Floor of a spray drone's closed body. Sizes in mm from the body's centre; nose toward −y.
- Arm clamps, 58 wide, stand on it, each row with M4 screws 24.5 either side of the arm. Arms at 60, 120, 240 and 300°: rows at radius 74 and 146, each with a middle M4 peg screw. Arms at 0 and 180°: rows at 67 and 102, peg at 84.5.
- M4 posts: radius 105 at 30, 150, 210, 330°. M3 board standoffs: radius 55, same angles.
- M3 screws: canopy (±20.3, ±174.6). 2.9 mm tapping screws: lead comb (±12.5, 90).
- Keyed plugs: 46 × 24 at y 132, M3 at x ±28; 15.6 × 8 at y 160, M3 at x ±12.5.
- Nose: five M16 cable grommets and an M12 vent.
- The canopy's skirt surrounds it, with a 2.7 sponge seal between.
- An arm's root brings 112 N m; the clamps hold a second plate 50 above.
- Pesticide and wash water. 300 a year.

The arm's moment reaches this plate mostly as pull or push in its own plane: 112 N m over 52 mm between the plates' middles is 2.2 kN. Across a clamp 58 mm wide, less the three 4.5 mm holes that lie in line where a row has its own peg, 2 mm of 6061-T6 carries that at 24 MPa. Flat sheet is therefore enough, and one laser cut makes the outline and every opening. It is anodised against the spray.

The edge follows the canopy's rim at a gap of 2 mm, so the 2.7 mm sponge is squeezed by 0.7 all round. M4 screws get 4.5 mm holes, M3 and tapping screws 3.4 mm. The plug windows are 0.5 mm larger than the shells on every side and keep their two cut corners, so a plug can't go in reversed. Five 16 mm ports and a 12.3 mm vent hole share a 26 mm grid in the nose, with the vent at (0, −124).

The model, in CadQuery:

```python
"""Lower plate. It follows the canopy's rim, and is the floor of the closed body.
Its underside is at z = 0, 27 below the body's centre, from which the canopy's heights are measured."""

import math
import cadquery as cq

ARM_ANGLES = range(0, 360, 60)
SIDE_ROOT_R = 62
M3_FREE = 3.4
M4_FREE = 4.5
PLATE_T = 2
CLAMP_T = 10
CLAMP_H = 25
CLAMP_SCREW_Y = 24.5
CORNER_CLAMP_RS = (74, 146)
SIDE_CLAMP_L = 45
SIDE_CLAMP_R, SIDE_CLAMP_ENDS = SIDE_ROOT_R + SIDE_CLAMP_L / 2, (-(SIDE_CLAMP_L - CLAMP_T) / 2, (SIDE_CLAMP_L - CLAMP_T) / 2)
POST_R = 105
POST_ANGLES = (30, 150, 210, 330)
RIM_GAP = 2
PORT_D, PORT_PITCH, PORT_Y = 16, 26, -150  # five cable ports and a vent in the floor of the nose
BREATHER_HOLE = 12.3
BRACKET_HOLE = 12  # from the heel; the canopy's screws go in from below
BRACKET_SET = 0.15
BOARD_SCREW_R = 55
BATTERY = dict(y=132, w=46, t=24, key=6, screw=28)
PUMP = dict(y=160, w=15.6, t=8, key=2.5, screw=12.5)
CONNECTOR_PLAY = 0.5
COMB_Y = 90
COMB_SCREW_X = 12.5
CANOPY_T, CANOPY_RIM, CANOPY_EASE = 2, -27, 9
SKIRT_LEAN = 3  # draft
NOSE_CORNER, FLANK_CORNER, BAY_X = (44, 184), (138, 94), 113
CHEEK = tuple((a + b) / 2 for a, b in zip(NOSE_CORNER, FLANK_CORNER))
CANOPY_EAVE = [(0, -190), (NOSE_CORNER[0], -NOSE_CORNER[1]), (CHEEK[0], -CHEEK[1]), (FLANK_CORNER[0], -FLANK_CORNER[1]),
               (139, -76), (BAY_X, -55), (BAY_X, -44), (BAY_X, 44), (BAY_X, 55),
               (143, 78), FLANK_CORNER, CHEEK, NOSE_CORNER, (0, 190)]
SKIRT_SLOPE = math.tan(math.radians(SKIRT_LEAN))


def turned(x, y, angle):
    """A point, turned about the origin."""
    c, s = math.cos(math.radians(angle)), math.sin(math.radians(angle))
    return (x * c - y * s, x * s + y * c)


PEG_PLACES = [turned(r, 0, a) for a in ARM_ANGLES for r in (CORNER_CLAMP_RS if a % 180 else [SIDE_CLAMP_R])]
CLAMP_SCREWS = [turned(r, side * CLAMP_SCREW_Y, a) for a in ARM_ANGLES
                for r in (CORNER_CLAMP_RS if a % 180 else [SIDE_CLAMP_R + x for x in SIDE_CLAMP_ENDS]) for side in (-1, 1)]
POSTS = [turned(POST_R, 0, a) for a in POST_ANGLES]
STANDOFFS = [turned(BOARD_SCREW_R, 0, a) for a in POST_ANGLES]
NOSE_FACET = (NOSE_CORNER[0] / 2, (CANOPY_EAVE[0][1] - NOSE_CORNER[1]) / 2)  # its middle
NOSE_SWEEP = math.degrees(math.atan2(-CANOPY_EAVE[0][1] - NOSE_CORNER[1], NOSE_CORNER[0]))
BRACKET_HEEL = CLAMP_H * SKIRT_SLOPE - CANOPY_T + BRACKET_SET
CANOPY_SCREWS = []
for side in (-1, 1):
    dx, dy = turned(BRACKET_HEEL - BRACKET_HOLE, 0, side * NOSE_SWEEP - 90)
    CANOPY_SCREWS += [turned(side * NOSE_FACET[0] + dx, NOSE_FACET[1] + dy, a) for a in (0, 180)]
CONNECTOR_SCREWS = [(side * plug["screw"], plug["y"]) for plug in (BATTERY, PUMP) for side in (-1, 1)]
COMB_SCREWS = [(side * COMB_SCREW_X, COMB_Y) for side in (-1, 1)]
BREATHER = (0, PORT_Y + PORT_PITCH)
PORTS = [(column * PORT_PITCH, PORT_Y + row * PORT_PITCH) for row, columns in enumerate(((-1, 0, 1), (-1, 1))) for column in columns]


def panel_outline(size, skin):
    """Two corners of a panel connector are cut off, as its key."""
    x, y = size["w"] / 2 - skin, size["t"] / 2 - skin
    key = size["key"] - 0.6 * skin
    corners = [(x, -y), (x, y), (key - x, y), (-x, y - key), (-x, key - y), (key - x, -y)]
    return [(px, py + size["y"]) for px, py in corners]


def rim_outline(inset):
    """The canopy's rim, so far inside its outer face."""
    ring = eased(rim_corners())
    points = []
    for j, p in enumerate(ring):
        along = (p - ring[j - 1]).normalized() + (ring[(j + 1) % len(ring)] - p).normalized()
        points.append(p - along.cross(cq.Vector(0, 0, 1)).normalized() * inset)
    return cq.Wire.assembleEdges([cq.Edge.makeBezier(list(arc)) for arc in spans(points)])


def eased(points):
    """Cuts each corner off a closed chain of points."""
    out = []
    for a, b in zip(points, points[1:] + points[:1]):
        step = (b - a) * min(0.25, CANOPY_EASE / (b - a).Length)
        out += [a + step, b - step]
    return out


def rim_corners():
    """The corners of the skirt at the rim. The skirt's faces all lean alike."""
    eave = [cq.Vector(x, y) for x, y in CANOPY_EAVE] + [cq.Vector(-x, y) for x, y in CANOPY_EAVE[-2:0:-1]]
    corners = []
    for k, p in enumerate(eave):
        before, after = (cq.Vector(b.y - a.y, a.x - b.x).normalized()
                         for a, b in ((eave[k - 1], p), (p, eave[(k + 1) % len(eave)])))
        corners.append(p - (before + after) * (CANOPY_RIM * SKIRT_SLOPE / (1 + before.dot(after))))
    return corners


def spans(points):
    """The three control points of each arc that rounds a closed chain of points."""
    middles = [(a + b) * 0.5 for a, b in zip(points[-1:] + points, points + points[:1])]
    return zip(middles, points, middles[1:])


plate = (
    cq.Workplane("XY")
    .add(rim_outline(CANOPY_T + RIM_GAP))
    .toPending()
    .extrude(PLATE_T, clean=False)
)
for places, diameter in (
    (CLAMP_SCREWS + PEG_PLACES + POSTS, M4_FREE),
    (STANDOFFS + CANOPY_SCREWS + CONNECTOR_SCREWS + COMB_SCREWS, M3_FREE),
    (PORTS, PORT_D),
    ([BREATHER], BREATHER_HOLE),
):
    holes = cq.Workplane("XY").pushPoints(places).circle(diameter / 2).extrude(PLATE_T)
    plate = plate.cut(holes, clean=False)
for plug in (BATTERY, PUMP):
    window = cq.Workplane("XY").polyline(panel_outline(plug, -CONNECTOR_PLAY)).close().extrude(PLATE_T)
    plate = plate.cut(window, clean=False)

result = plate
```
